A prosthetic foot is a set of flat metal springs; this cover gives it the shape of a foot, so that it fills a shoe. Coordinates: x forward from the shin's line, heights from the ground.

- Shoe: 27 cm, right foot; sandals too.
- Inside lies a flat sole spring, 6 mm thick, from x = -38 to 165. It is 42 mm wide at the heel and 56 mm at the toes. The cover must hold it at both ends.
- Two upright springs, 45 mm wide, leave through the top between x = -26 and -6 and need room to flex forward.
- Inside, these springs bend forward and slope down, with their top still 39 mm above the ground at x = 52. They lie on the sole spring only from x = 128 to 158, where their top is 22 mm above the ground. A foam wedge, 36 mm wide, stands on the sole spring from x = -28 to 52.
- A clamp on them ends 78.2 mm above the ground; stay below it at rest.
- The workshop pulls the cover on and off whole, without fasteners.
- Walking wear, water and sand; the wearer's 1,500 N passes through the sole.
- 1,000 a year.

Pulling a cover over a 203 mm sole spring through an ankle-sized opening calls for an elastomer. I mould it in polyurethane rubber on a loose last, which is drawn out through the same opening once the shell can stretch.

The outside is 267 mm long and about 90 mm wide, with five toes for sandals. They part only over their last 1 to 5 mm, so a sandal with a toe post doesn't fit. The walls are 2 mm, thin enough to stretch and to follow the springs. The sole is 3 mm, since it takes the load and the wear; under the spring's heel end, where the heel rounds up, little over 2 mm are left.

The sole spring's two ends lie in fitted pockets with 0.1 mm of play; between them the room is wider than the spring. At heel and toe a lip nearly 3 mm thick reaches 5 mm over its ends. That holds the shell on without screws, and the lips bend out of the way for fitting.

The top is at 78 mm, only 0.2 mm under the clamp, so the rubber may touch it as the foot flexes; that needs a test. Its opening is 84 mm long and 54 mm wide, reaching forward to x = 46, so the upright springs can flex forward. At the back it narrows close to the rear spring's corners: with a fullness of 2.7 (2 is an ellipse) it would clear them by only 0.2 mm, and they would rub. So I make it 3.5, which gives them 2 mm.

CAD program (CadQuery, mm):

```python
"""Foot shell."""

import math
import cadquery as cq

UP = (0, 0, 1)
DOWN = (0, 0, -1)
LEFT = (0, 1, 0)
RIGHT = (0, -1, 0)


def tan(angle):
    return math.tan(math.radians(angle))


INSOLE, SOLE_BLADE_T, SOLE_BLADE = 3, 6, [(-38, 21), (165, 28)]
SHELL_TOP, SHELL_WALL, SHELL_MID, SHELL_OPENING = 78, 2, 13, (-38, 46, 27)
SHELL_ROWS = [(x, y0, y1, 0, top, (2.8, 4.5), SHELL_MID) for x, y0, y1, top in (
    (-59, -33, 33, 108), (0, -35, 35, 108), (25, -36, 35, 104), (48, -37, 35, 88), (70, -38, 35, 68), (105, -42, 38, 50), (135, -45, 43, 38), (186, -44, 45, 31))]  # what rises above SHELL_TOP is cut off
SHELL_DOMES, TOE_LENGTH = dict(start=32, end=28), 48
TOES = [(208, 30, 12), (205, 10.5, 9.5), (200, -6, 9), (194, -21, 8.5), (184, -34, 8)]  # tip, y, radius
HEEL_LIP = 5


def block(x0, x1, y0, y1, z0, z1):
    return cq.Workplane("XY", origin=(x0, y0, z0)).box(x1 - x0, y1 - y0, z1 - z0, centered=False)


def section(x, y0, y1, z0, z1, n, mid, slope):
    """The outline across X at x: y0 to y1 wide at height mid, z0 to z1 high. n: 2 an ellipse, 3 full; (above, below) if they differ. Both halves lean in from mid by slope."""
    y, half, edges = (y0 + y1) / 2, (y1 - y0) / 2, []
    for high, power in zip((z1 - mid, z0 - mid), n if isinstance(n, tuple) else (n, n)):
        lean = min(slope * abs(high), 0.6 * half)
        turns = [k * math.pi / 400 for k in range(401)]
        rise = [abs(math.sin(t)) ** (2 / power) if 0 < k < 400 else 0 for k, t in enumerate(turns)]
        fine = [cq.Vector(x, y + (half - lean * r) * math.copysign(abs(math.cos(t)) ** (2 / power), math.cos(t)), mid + high * r) for t, r in zip(turns, rise)]
        run = [0]
        for a, b in zip(fine, fine[1:]):
            run.append(run[-1] + (b - a).Length)
        spots = [(sum(r <= s for r in run) - 1, s) for s in [run[-1] * k / 12 for k in range(1, 12)]]
        points = [fine[0], *(fine[i] + (fine[i + 1] - fine[i]) * ((s - run[i]) / (run[i + 1] - run[i])) for i, s in spots), fine[-1]]
        ways = [cq.Vector(0, -lean, way * high).normalized() * (run[-1] / 12) for way in (1, -1)]
        edges.append(cq.Edge.makeSpline(points, ways, parameters=list(range(13)), scale=False))
    return cq.Wire.assembleEdges(edges)


def dome(row, depth):
    """Rows that close an end over depth."""
    x, y0, y1, z0, z1, n, mid = row
    y = (y0 + y1) / 2
    return [(x + depth * (1 - math.sqrt(1 - f * f)), y + (y0 - y) * f, y + (y1 - y) * f, mid + (z0 - mid) * f, mid + (z1 - mid) * f, n, mid)
            for f in (0.12, 0.2, 0.3, 0.4, 0.5, 0.6, 0.7, 0.8, 0.87, 0.93, 0.97, 0.99, 1)]


def even(rows):
    """Rows at even steps, on curves that pass through the given ones and never overshoot them."""
    flat = [(*r[:5], *(r[5] if isinstance(r[5], tuple) else (r[5], r[5])), r[6]) for r in rows]
    steps = [math.hypot(b[0] - a[0], max(abs(v - u) for u, v in zip(a[1:5], b[1:5]))) for a, b in zip(flat, flat[1:])]
    rates = [[(v - u) / h for u, v in zip(a, b)] for a, b, h in zip(flat, flat[1:], steps)]
    slopes = [rates[0], *([2 * p * q / (p + q) if p * q > 0 else 0 for p, q in zip(a, b)] for a, b in zip(rates, rates[1:])), rates[-1]]
    out, count = [], min(max(round(sum(steps) / 15), 20), 40)
    for i in range(count):
        s, k = i * sum(steps) / (count - 1), 0
        while k < len(steps) - 1 and s > steps[k]:
            s, k = s - steps[k], k + 1
        t, h = s / steps[k], steps[k]
        r = [(1 + 2 * t) * (1 - t) ** 2 * a + t * (1 - t) ** 2 * h * p + t * t * (3 - 2 * t) * b + t * t * (t - 1) * h * q for a, b, p, q in zip(flat[k], flat[k + 1], slopes[k], slopes[k + 1])]
        out.append((*r[:5], (r[5], r[6]), r[7]))
    return out


def body(rows, wall=0, start=None, end=None, draft=1.5):
    """A smooth solid along X through rows (x, y0, y1, z0, z1, n, mid), with domed ends so deep; with wall, the room inside it."""
    if wall:
        slope = lambda k, i: (rows[min(k + 1, len(rows) - 1)][i] - rows[max(k - 1, 0)][i]) / (rows[min(k + 1, len(rows) - 1)][0] - rows[max(k - 1, 0)][0])
        rows = [(r[0], *(r[i] + wall * math.hypot(1, slope(k, i)) * (1 if i % 2 else -1) for i in range(1, 5)), *r[5:]) for k, r in enumerate(rows)]
    if start:
        rows = dome((rows[0][0] + wall, *rows[0][1:]), start - wall) + rows[1:]
    if end:
        rows = rows[:-1] + dome((rows[-1][0] - wall, *rows[-1][1:]), wall - end)[::-1]
    return cq.Workplane(obj=cq.Solid.makeLoft([section(*r, tan(draft)) for r in even(rows)]))


STANDING = cq.Plane((0, 0, 0), UP, LEFT)
SOLE_TOP = INSOLE + SOLE_BLADE_T


def sole_room(play):
    (heel, narrow), (toe, wide) = SOLE_BLADE
    heel, narrow, toe, wide = heel - play, narrow + play, toe + play, wide + play
    return (
        cq.Workplane("XY", origin=(0, 0, INSOLE))
        .polyline([(toe, wide), (heel, narrow), (heel, -narrow), (toe, -wide)])
        .close()
        .extrude(SOLE_BLADE_T + play)
        .edges("|Z and >X")
        .fillet(20 + play)
        .edges("|Z and <X")
        .fillet(19 + play)
    )


def shell_skin():
    skin = body(SHELL_ROWS, **SHELL_DOMES)
    for tip, y, r in TOES:
        toe = (
            cq.Workplane(cq.Plane((tip - TOE_LENGTH, y, SHELL_MID), DOWN, RIGHT))
            .moveTo(0, 0)
            .lineTo(r * 0.85, 0)
            .lineTo(r, TOE_LENGTH - r)
            .threePointArc((r * math.sqrt(0.5), TOE_LENGTH - r + r * math.sqrt(0.5)), (0, TOE_LENGTH))
            .close()
            .revolve(360, (0, 0, 0), (0, 1, 0))
        )
        skin = skin.union(toe)
    skin = skin.cut(block(-100, 100, -60, 60, SHELL_TOP, 2 * SHELL_TOP))
    return skin.faces(">Z").edges().fillet(4)


def shell_room():
    back, front, half = SHELL_OPENING
    opening = section(SHELL_TOP - 14, back, front, -half, half, 3.5, 0, 0).moved(STANDING.location)  # so full that it clears the rear spring's corners
    return (
        body(SHELL_ROWS, SHELL_WALL, **SHELL_DOMES)
        .intersect(block(-100, 250, -60, 60, INSOLE, SHELL_TOP - SHELL_WALL))
        .cut(block(-100, SOLE_BLADE[0][0] + HEEL_LIP, -60, 60, INSOLE, SOLE_TOP + 3))
        .cut(block(SOLE_BLADE[1][0] - HEEL_LIP, 250, -60, 60, INSOLE, SOLE_TOP + 3))
        .union(sole_room(0.1))
        .union(cq.Workplane(obj=cq.Solid.extrudeLinear(opening, [], cq.Vector(0, 0, 35))))
    )


result = shell_skin().cut(shell_room())
```
